Each vehicle in a fleet shows its number at two corners, on a flat sticker of 130 x 50. The corner wall is 3 mm plastic, curved to a radius of about 492, which tightens to 159 over the window's last 22 toward the vehicle's side, with a window 152.6 x 64.6 whose corners are rounded by 10.3. This part fills the window and gives the sticker a flat ground that passing shelves can't scuff. The vehicle works indoors and is wiped clean. Plan for 600 pieces a year.

A flat sticker on a curved wall has to sit in a recess. Over the window's length the wall bulges by 76²/(2 x 492) = 6 mm, and by 7 toward the vehicle's side, where it bends tighter, so a flat floor must lie deeper than that at the middle. I put it 12 behind the surface there, which leaves about 5 at that end and 6 at the other, and the print stays out of reach of anything that slides along the wall.

The panel is a moulded ABS tub. Its floor is about 144 x 56 flat, enough for the sticker. Walls are 2.2 thick and lean out by 1.5 degrees to leave the mould. They run into the floor with 1.1 inside and 3.3 outside, so the thickness stays even and a cloth reaches the corners.

A rim 8 wide is glued behind the wall, and the front edge fills the window with 0.3 to spare.

The model, in CadQuery:

```python
"""Number panel. The origin is on the vehicle's upright middle axis, at the floor it drives on: z points out through the corner, y up, and +x toward the vehicle's side."""

from math import cos, radians, sin
import cadquery as cq

HALF_W, HALF_L, SPIN_R, SIDE_BLEND, END_BLEND = 394, 487, 503, 170, 200
WALL = 3
MOULD_WALL = 2.2
MOULD_DRAFT = 1.5
MOULD_FILLET = MOULD_WALL / 2  # in the panels' inside corners
FASCIA_INSET = 11
CORNER_ANGLE = 54
PANEL_RIM = 8
PANEL, PANEL_Z, PANEL_R = (152, 64), 130, 10
CONTROL_FLOOR, NUMBER_FLOOR = SPIN_R - FASCIA_INSET - 27, SPIN_R - FASCIA_INSET - 12  # from the vehicle's upright middle axis
RIM_INSET = FASCIA_INSET + WALL
DISC_TOP = 300
# The vehicle's floor, seen from the corner
CORNER = cq.Plane(
    origin=(0, 0, 0),
    xDir=(sin(radians(CORNER_ANGLE)), 0, -cos(radians(CORNER_ANGLE))),
    normal=(0, 1, 0),
)


def plan(inset=0):
    """The body from above: flat sides and ends, corners on the spin circle."""
    return (
        cq.Sketch()
        .circle(SPIN_R - inset)
        .rect(2 * (HALF_W - inset), 2 * (HALF_L - inset), mode="i")
        .vertices(">X or <X")
        .fillet(SIDE_BLEND - inset)
        .reset()
        .vertices(">Y or <Y")
        .fillet(END_BLEND - inset)
        .reset()
    )


def panel_outline(grow=0):
    return (
        cq.Sketch()
        .push([(0, PANEL_Z)])
        .rect(PANEL[0] + 2 * grow, PANEL[1] + 2 * grow)
        .reset()
        .vertices()
        .fillet(PANEL_R + grow)
        .reset()
    )


def behind(inset):
    """All that lies behind a parallel of the corner's wall, seen from the corner."""
    return cq.Workplane(CORNER).placeSketch(plan(inset)).extrude(DISC_TOP)


def corner_skin(outline, outer, inner):
    return (
        cq.Workplane("XY")
        .workplane(offset=CONTROL_FLOOR - 10)
        .placeSketch(outline)
        .extrude(50)
        .intersect(behind(outer))
        .cut(behind(inner))
    )


def recessed_panel(floor):
    """A tub with a rim that is glued behind the fascia. Its wall is rounded into the floor and the rim."""
    recess = (
        cq.Workplane("XY")
        .workplane(offset=floor)
        .placeSketch(panel_outline(-0.8 - MOULD_WALL))
        .extrude(35, taper=-MOULD_DRAFT)
        .faces("<Z")
        .edges()
        .fillet(MOULD_FILLET)
    )
    tub = (
        cq.Workplane("XY")
        .workplane(offset=floor - MOULD_WALL)
        .placeSketch(panel_outline(-0.8))
        .extrude(35, taper=-MOULD_DRAFT)
        .faces("<Z")
        .edges()
        .fillet(MOULD_FILLET + MOULD_WALL)
        .intersect(behind(RIM_INSET + 1))
        .union(corner_skin(panel_outline(PANEL_RIM), RIM_INSET, RIM_INSET + MOULD_WALL))
    )

    # The tub's wall meets the rim on the rim's inner surface, within the panel's outline
    rim_back = behind(RIM_INSET + MOULD_WALL).val().Shells()[0]

    def on_rim_back(edge):
        middle = cq.Vertex.makeVertex(*edge.positionAt(0.5).toTuple())
        return rim_back.distance(middle) < 0.01

    within_panel = cq.selectors.BoxSelector(
        (-PANEL[0] / 2, PANEL_Z - PANEL[1] / 2, 0),
        (PANEL[0] / 2, PANEL_Z + PANEL[1] / 2, SPIN_R),
    )
    return (
        tub.edges(within_panel)
        .filter(on_rim_back)
        .fillet(MOULD_FILLET)
        .union(corner_skin(panel_outline(), FASCIA_INSET + 0.3, RIM_INSET + 1))
        .cut(recess)
    )


result = recessed_panel(NUMBER_FLOOR).mirror("YZ")
```
